Paint cans stand on this part of a benchtop disperser, and it catches the drips. Cans are 100 to 200 mm across and weigh up to 80 N. It gets splashed with paint and is wiped down with water, ethanol and paint solvents.

Measure from the mixing shaft's axis, with y towards the back. Underneath is a flat steel base plate, 9.5 mm thick. It reaches 175 mm to each side and 132 mm to the front. It has M6 threaded holes at x ±164, y -119 and y 115. Two can-clamp posts, 25.4 mm in diameter, stand on the deck at x ±162, y 0, each pulled down by an M10 screw from below.

The column's flange starts at y 172 and must sit directly on the base. We need 400 a year.

The base plate carries the can, so the deck only has to be a surface that solvents don't attack and a cloth can clean. Thin 304 sheet, 0.91 mm, does that: it lies flat on the base and needs no stiffness of its own. It is laser-cut and polished, with no bends and no tooling.

At 349 x 274 mm it stops 0.5 mm inside the base's sides and 1 mm inside its front, so no thin edge overhangs. The back edge is at y 143, 29 mm short of the column's flange, which therefore stands on the base itself.

Four 6.6 mm holes take the M6 screws and two 11 mm holes the posts' M10 screws. The posts' feet cover the larger holes and clamp the sheet as well. The 4 mm corner radii leave no sharp points to catch a cloth or a hand.

The part in build123d (millimetres):

```python
"""Deck. The y values below are measured from a line 58 mm behind the mixing shaft's axis.
The sheet itself is centred on the origin, which lies 6 mm behind that axis; its underside is at z = 0."""

from build123d import *

CLEAR = {4: 4.5, 5: 5.5, 6: 6.6, 8: 9, 10: 11}
CORNER_R = 4
DECK_T, DECK_FRONT, DECK_BACK, DECK_W = 0.91, -189, 85, 349
DECK_SCREWS = [(x, y) for y in (-177, 57) for x in (-164, 164)]
AXIS_Y = -58
POST_X = 162


def plate(width, depth, thickness, radius, holes=()):
    """A flat plate on z = 0, with holes given as (diameter, places)."""
    with BuildPart() as body:
        with BuildSketch():
            RectangleRounded(width, depth, radius) if radius else Rectangle(width, depth)
            for d, places in holes:
                with Locations(*places):
                    Circle(d / 2, mode=Mode.SUBTRACT)
        extrude(amount=thickness)
    return body.part


POSTS = [(-POST_X, AXIS_Y), (POST_X, AXIS_Y)]
DECK_Y = (DECK_FRONT + DECK_BACK) / 2

holes = [(CLEAR[m], [(x, y - DECK_Y) for x, y in places]) for m, places in ((6, DECK_SCREWS), (10, POSTS))]

result = plate(DECK_W, DECK_BACK - DECK_FRONT, DECK_T, CORNER_R, holes)
```
